Two of these hold a servo motor together, pulling its rear bracket and plastic housing onto the steel front flange and keeping the O-ring joints closed; 120,000 are needed a year. From the motor's mounting face, the flange has an M3 thread from 0 to 5 mm, the housing a hole that narrows to 3.36 mm, and the bracket a 3.6 mm hole with a flat seat at 37.5 mm. Over that seat there is room 8 mm across and 2.7 mm high. Thrust and bearing preload try to part the joint with 76 N in all, and the shaft's side load tips it with 1.9 N m about an edge 19 mm from the line through both screws; nothing may stand out of the mounting face, and the heads are exposed to splashes.

The load is small, 76 / 2 = 38 N each from thrust and 1.9 / 0.019 / 2 = 50 N each from tipping, so M3 is settled by the flange's thread and not by strength. What matters is a lasting clamp: 1 kN on the 5 mm² thread is 200 MPa, which bolt steel hardened to 28 HRC carries easily.

The length is 37 mm. From a seat at 37.5 mm the tip stops 0.5 mm short of the mounting face, and behind its tapered point about 4.1 mm of full thread is engaged, 1.4 diameters.

Only the last 8 mm is threaded. The rest keeps the diameter of the blank the thread is rolled on, about 2.7 mm, which passes the housing's narrow middle freely.

The pan head, 5.5 mm wide and 2.2 mm high, stays below the bracket's rear face, and its cross recess is formed in the same heading. Zinc plating protects it from splashes.

CAD program (CadQuery, mm):

```python
"""Tie screw. Z = 0 is the underside of the head, on the bracket's seat 37.5 mm behind the motor's mounting face; the shank points down, toward that face."""

import cadquery as cq

TIE_D = 3
TIE_SCREW = (TIE_D, 0.5, 37, 5.5, 2.2, 8)  # thread, pitch, length, head, head height, threaded length


def cross_recess(d, top, depth):
    arm, web = 0.45 * d, 0.12 * d
    slot = cq.Workplane("XY", origin=(0, 0, top)).rect(2 * arm, 2 * web).extrude(-depth)
    return slot.union(slot.rotate((0, 0, 0), (0, 0, 1), 90))


def make_pan_screw(d, pitch, length, head_d, head_h, threaded):
    """A pan head with a cross recess; a plain shank has the diameter of the blank that the thread is rolled on."""
    shank = (d - 0.65 * pitch) / 2
    head_r = 0.6 * head_h
    screw = (
        cq.Workplane("XZ")
        .moveTo(0, -length)
        .lineTo(0.38 * d, -length)
        .lineTo(d / 2, 0.12 * d - length)
        .lineTo(d / 2, threaded - length)
        .lineTo(shank, threaded - length)
        .lineTo(shank, 0)
        .lineTo(head_d / 2, 0)
        .lineTo(head_d / 2, head_h - head_r)
        .tangentArcPoint((head_d / 2 - head_r, head_h), relative=False)
        .lineTo(0, head_h)
        .close()
        .revolve(360, (0, 0, 0), (0, 1, 0))
    )
    return screw.cut(cross_recess(d, head_h, 0.6 * head_h))


result = make_pan_screw(*TIE_SCREW)
```
